The floor and rear wall of a 14 kg bench instrument; 120 a year. Dry interior, some oil vapour. Datum: centreline x, cover front y, bench z (mm).

- Floor underside z 15. Feet, M4: x ±108, y 52 and 335.
- Cover: 263 inside, roof underside z 153.5; M3 each side at y 40, 180, 330, z 30.
- Front plate: back face y 4, 2 inner bend radius, foot under the floor; M4 at (-112,20).
- From below, M4: deck (-48,20), (120,20), (±118,125); rods (60,22), (88,22).
- M4: transformer (-55,290), 64 × 44; relay (30,285), 60 wide; heat sink (-78,195), 62 × 50, needing air from below.
- M3: board (48,205), 114 × 94; terminals (-116,268), 36 along y.
- Earth stud (-5,335).
- Rear: mains inlet x -92, z 112, 28.5 × 32, screws 40 apart; gas collar x 95, z 90, 13 across, 10.2 flats.
- Driver access from below: (3.6 and 30.4, 95.3 and 110.8), (-20.4,89), (-11.6,85.3), (-20.4,31), (-11.6,34.7), (-105.8,38.2), (-96.3,38.2), (88,40.5).

Nearly every unit bolts to the floor or the rear wall, so both come from one blank and their holes keep their places through a single bend. I use 1.5 mm DC01 steel, laser-cut, bent and zinc plated. At 120 a year a press tool would not pay.

The sides turn up only 25 mm. That stiffens the floor and takes the cover's nuts, yet leaves the units open to hand and driver. The chassis is 262.2 mm wide, 0.4 mm a side less than the cover's inside. The rear wall rises to z 153.1, just under the roof.

The floor starts at y 6.5, 2.5 mm behind the front plate, so its edge clears the plate's 2 mm bend radius. Seven slots under the heat sink let air in, and fourteen in the rear wall let it out. Eleven 6 mm holes let a driver reach the screws above. A 25 mm foot at (-108,52) would lap 1.5 mm over the hole at (-105.8,38.2), and would have to come off before the screw above is set. So I ask the designer of the feet for 20 mm ones, still 15 mm high, which clear that hole by 1 mm. The gas opening has two flats, so the inlet cannot turn when its nut is tightened.

The model, in FreeCAD:

```python
"""Chassis."""

import math
import FreeCAD as App
import Part
from FreeCAD import Vector

UP = Vector(0, 0, 1)
DOWN = Vector(0, 0, -1)
RIGHT = Vector(1, 0, 0)
REAR = Vector(0, 1, 0)
FRONT = Vector(0, -1, 0)
CLEAR = {3: 3.4, 4: 4.5}  # clearance holes
CLINCH_HOLE = {3: 4.2, 4: 5.4}  # for self-clinching nuts and standoffs
FIT = 0.4  # a side, between folded sheets that nest: room for two coats of powder and the brake's scatter
WIDTH = 266
BASE_TOP = 155
SHEET, COVER_BEND = 1.5, 2
INNER_HALF = WIDTH / 2 - SHEET - FIT
INNER_TOP = BASE_TOP - SHEET - FIT
FLOOR = 15  # underside of the chassis, the height of the feet
FLOOR_TOP = FLOOR + SHEET
CHASSIS_FRONT, CHASSIS_BACK, CHASSIS_SIDE = 6.5, 356, 40
COVER_SCREW_Y, COVER_SCREW_Z = (40, 180, 330), 30
FEET = [(x, y) for x in (-108, 108) for y in (52, 335)]
PLATE_SCREW = (-112, 20)
VENT, VENT_PITCH = (40, 4), 9
REAR_VENTS, FLOOR_VENTS = (20, 65), (-78, 195)
POWER_AT = (48, 205)
POWER_HOLES = [(x, y) for x in (-57, 57) for y in (-47, 47)]
TRANSFORMER_AT, TRANSFORMER_HOLES = (-55, 290), (64, 44)
SINK_AT = FLOOR_VENTS
SINK_HOLES = (62, 50)
RELAY_AT, RELAY_HOLES = (30, 285), 60
STRIP_AT = (-116, 268)
STRIP_HOLES = 36
GAS_COLLAR = (13, 1.3)
GAS_FLATS = 10.2
EARTH_AT = (-5, 335)
INLET_AT, INLET_HOLE, INLET_SCREWS = (-92, 112), (28.5, 32), 40  # IEC 60320 C14
GAS_AT = (95, 90)
GAS_FLANGE = (18, 4)
CUP_X = 17
DECK_T = 6
DECK_SPACER = 40
DECK_LOW = FLOOR_TOP + DECK_SPACER
DECK_TOP = DECK_LOW + DECK_T
DECK_SPACERS = [(-48, 20), (120, 20), (-118, 125), (118, 125)]
GEARBOX_OFFSET = 7
GEARBOX_PCD = 31
GEARBOX_SCREWS = [(-GEARBOX_OFFSET + GEARBOX_PCD / 2 * math.cos(math.radians(a)), GEARBOX_PCD / 2 * math.sin(math.radians(a))) for a in (60, 120, 240, 300)]
SWITCH = (20, 10, 6.4)
SWITCH_HOLES = [(-4.75, -2.5), (4.75, -2.5)]
SWITCH_TOUCH = (14, 5.6)
SWEEP_AT, SWEEP_RANGE = (CUP_X, 60), 46
MODULE = 1
WHEEL_TEETH = 54
PINION_TEETH = 18
PINION_AT = (SWEEP_AT[0], SWEEP_AT[1] + MODULE * (WHEEL_TEETH + PINION_TEETH) / 2)
CAM_R = 27
CAM_HEAD = 8
CAM_ENDS = (180 - SWEEP_RANGE / 2, 180 + SWEEP_RANGE / 2)  # where its head presses the home switch and the far switch
LID_AT, LID_RANGE = (-119, 15), 23
LEVER_R = 32
SOLENOID_X = LID_AT[0] + LEVER_R
PLUNGER_PIN = (3, 18)
PLUNGER_STROKE = round(LEVER_R * math.tan(math.radians(LID_RANGE)), 1)
CRANK_AT = (88, 82)
CRANK_T = 9
CRANK_Y = 36
ROD_X = (60, 88)
ROD_Y = 22


def frame(point, x_dir, z_dir):
    """A place with its x and z axes along the given directions."""
    return App.Placement(Vector(*point), App.Rotation(x_dir, z_dir.cross(x_dir), z_dir, "ZXY"))


def polar(radius, angle, centre=(0, 0)):
    return (centre[0] + radius * math.cos(math.radians(angle)), centre[1] + radius * math.sin(math.radians(angle)))


def grid(centre, spacing):
    """The four corners of a hole pattern."""
    return [(centre[0] + i * spacing[0] / 2, centre[1] + j * spacing[1] / 2) for i in (-1, 1) for j in (-1, 1)]


def on(place, points, z=0):
    """Points of a piece, in the frame that it is placed in."""
    return [tuple(place.multVec(Vector(x, y, z))) for x, y in points]


def level(points, z):
    return [(x, y, z) for x, y in points]


def holes(d, depth, points, way=DOWN):
    """Cylinders that start at the points and run that way."""
    return [Part.makeCylinder(d / 2, depth, Vector(*p), way) for p in points]


def rounded(points, r):
    """Edges of an open path with its square corners rounded."""
    edges, start = [], points[0]
    for a, p, b in zip(points, points[1:], points[2:]):
        u, v = (a - p).normalize(), (b - p).normalize()
        middle = p + (u + v) * (r * (1 - math.sqrt(0.5)))
        edges.append(Part.LineSegment(start, p + u * r).toShape())
        edges.append(Part.Arc(p + u * r, middle, p + v * r).toShape())
        start = p + v * r
    edges.append(Part.LineSegment(start, points[-1]).toShape())
    return edges


def folded(path, axis, t, r):
    """Section of a bent sheet: the points follow its outer face and turn left about the axis, r is the inner radius."""
    normals = [axis.cross((b - a).normalize()) for a, b in zip(path, path[1:])]
    inner = [p + (m + n) * (t / (1 + m.dot(n))) for p, m, n in zip(path, normals[:1] + normals, normals + normals[-1:])]
    edges = rounded(path, r + t)
    edges.append(Part.LineSegment(path[-1], inner[-1]).toShape())
    edges += rounded(inner[::-1], r)
    edges.append(Part.LineSegment(inner[0], path[0]).toShape())
    return Part.Face(Part.Wire(edges))


def slot(centre, side, depth):
    """A vent that is long in x, with its width along side."""
    end = Vector((VENT[0] - VENT[1]) / 2, 0, 0)
    tip = Vector(VENT[0] / 2, 0, 0)
    half = side * (VENT[1] / 2)
    edges = [
        Part.LineSegment(centre - end - half, centre + end - half).toShape(),
        Part.Arc(centre + end - half, centre + tip, centre + end + half).toShape(),
        Part.LineSegment(centre + end + half, centre - end + half).toShape(),
        Part.Arc(centre - end + half, centre - tip, centre - end - half).toShape(),
    ]
    return Part.Face(Part.Wire(edges)).extrude(depth)


SWEEP_MOTOR = frame((*PINION_AT, DECK_TOP), FRONT, DOWN)
SWITCHES = [  # sweep home, sweep far, lid open
    *[frame((*SWEEP_AT, DECK_LOW - SWITCH[2] / 2), Vector(*polar(-1, end), 0), way) * App.Placement(Vector(-CAM_R - SWITCH_TOUCH[0], -CAM_HEAD / 2 - SWITCH_TOUCH[1], 0), App.Rotation()) for end, way in zip(CAM_ENDS, (DOWN, UP))],
    frame((SOLENOID_X - SWITCH_TOUCH[0], LID_AT[1] + PLUNGER_STROKE + PLUNGER_PIN[0] / 2 + SWITCH_TOUCH[1], DECK_LOW - SWITCH[2] / 2), RIGHT, DOWN),
]
DECK_SWITCH_HOLES = [(x, y) for place in SWITCHES for x, y, z in on(place, SWITCH_HOLES)]
SWEEP_MOTOR_HOLES = [(x, y) for x, y, z in on(SWEEP_MOTOR, GEARBOX_SCREWS)]
CRANK_KEY = (CRANK_AT[0], CRANK_Y + CRANK_T / 2)  # under the crank's set screw
ROD_HOLES = [(x, ROD_Y) for x in ROD_X]
SINK_SCREWS = grid(SINK_AT, SINK_HOLES)
UNIT_HOLES = grid(TRANSFORMER_AT, TRANSFORMER_HOLES) + [(RELAY_AT[0] + side * RELAY_HOLES / 2, RELAY_AT[1]) for side in (-1, 1)]
STRIP_SCREWS = [(STRIP_AT[0], STRIP_AT[1] + side * STRIP_HOLES / 2) for side in (-1, 1)]
POWER_POSTS = [(POWER_AT[0] + x, POWER_AT[1] + y) for x, y in POWER_HOLES]
INLET_HOLES = [(INLET_AT[0] + side * INLET_SCREWS / 2, INLET_AT[1]) for side in (-1, 1)]

bend, wall = 2 * SHEET, CHASSIS_BACK - SHEET

sides = [Vector(x, CHASSIS_FRONT, z) for x, z in ((-INNER_HALF, CHASSIS_SIDE), (-INNER_HALF, FLOOR), (INNER_HALF, FLOOR), (INNER_HALF, CHASSIS_SIDE))]
tray = folded(sides, FRONT, SHEET, SHEET).extrude(REAR * (CHASSIS_BACK - bend - CHASSIS_FRONT))
back = [Vector(bend - INNER_HALF, y, z) for y, z in ((CHASSIS_FRONT, FLOOR), (CHASSIS_BACK, FLOOR), (CHASSIS_BACK, CHASSIS_SIDE))]
upturn = folded(back, RIGHT, SHEET, SHEET).extrude(RIGHT * (2 * (INNER_HALF - bend)))
corners = [Vector(x, CHASSIS_BACK, z) for x, z in ((-INNER_HALF, FLOOR + bend), (-INNER_HALF, INNER_TOP), (INNER_HALF, INNER_TOP), (INNER_HALF, FLOOR + bend))]
outline = rounded(corners, COVER_BEND) + [Part.LineSegment(corners[-1], corners[0]).toShape()]
rear = Part.Face(Part.Wire(outline)).extrude(FRONT * SHEET)
chassis = tray.fuse(upturn).removeSplitter().fuse(rear).removeSplitter()

inlet = Part.makeBox(INLET_HOLE[0], SHEET, INLET_HOLE[1], Vector(INLET_AT[0] - INLET_HOLE[0] / 2, wall, INLET_AT[1] - INLET_HOLE[1] / 2))
inlet = inlet.makeFillet(2, [e for e in inlet.Edges if e.BoundBox.YLength > SHEET / 2])
cuts = [inlet]
for i in range(-3, 4):
    for side in (-1, 1):
        cuts.append(slot(Vector(REAR_VENTS[0] + side * (VENT[0] + 8) / 2, wall, REAR_VENTS[1] + i * VENT_PITCH), UP, REAR * SHEET))
    cuts.append(slot(Vector(FLOOR_VENTS[0], FLOOR_VENTS[1] + i * VENT_PITCH, FLOOR), REAR, UP * SHEET))
cuts += holes(CLEAR[3], SHEET, [(x, wall, z) for x, z in INLET_HOLES], REAR)
collar = Part.makeCylinder(GAS_COLLAR[0] / 2 + 0.15, SHEET, Vector(GAS_AT[0], wall, GAS_AT[1]), REAR)
flats = Part.makeBox(GAS_FLATS + 0.2, SHEET, GAS_FLANGE[0], Vector(GAS_AT[0] - (GAS_FLATS + 0.2) / 2, wall, GAS_AT[1] - GAS_FLANGE[0] / 2))
cuts.append(collar.common(flats))
cuts += holes(CLINCH_HOLE[3], WIDTH, [(-WIDTH / 2, y, COVER_SCREW_Z) for y in COVER_SCREW_Y], RIGHT)
cuts += holes(CLINCH_HOLE[4], SHEET, level(FEET + UNIT_HOLES + SINK_SCREWS + [PLATE_SCREW], FLOOR_TOP))
cuts += holes(CLINCH_HOLE[3], SHEET, level(POWER_POSTS + STRIP_SCREWS, FLOOR_TOP))
cuts += holes(CLEAR[4], SHEET, level(DECK_SPACERS + ROD_HOLES, FLOOR_TOP))
cuts += holes(4, SHEET, level([EARTH_AT], FLOOR_TOP))
cuts += holes(6, SHEET, level([*SWEEP_MOTOR_HOLES, *DECK_SWITCH_HOLES, CRANK_KEY], FLOOR_TOP))  # a driver reaches the screws of sweep motor, switches and crank

result = chassis.cut(cuts).removeSplitter()
Part.show(result)
```
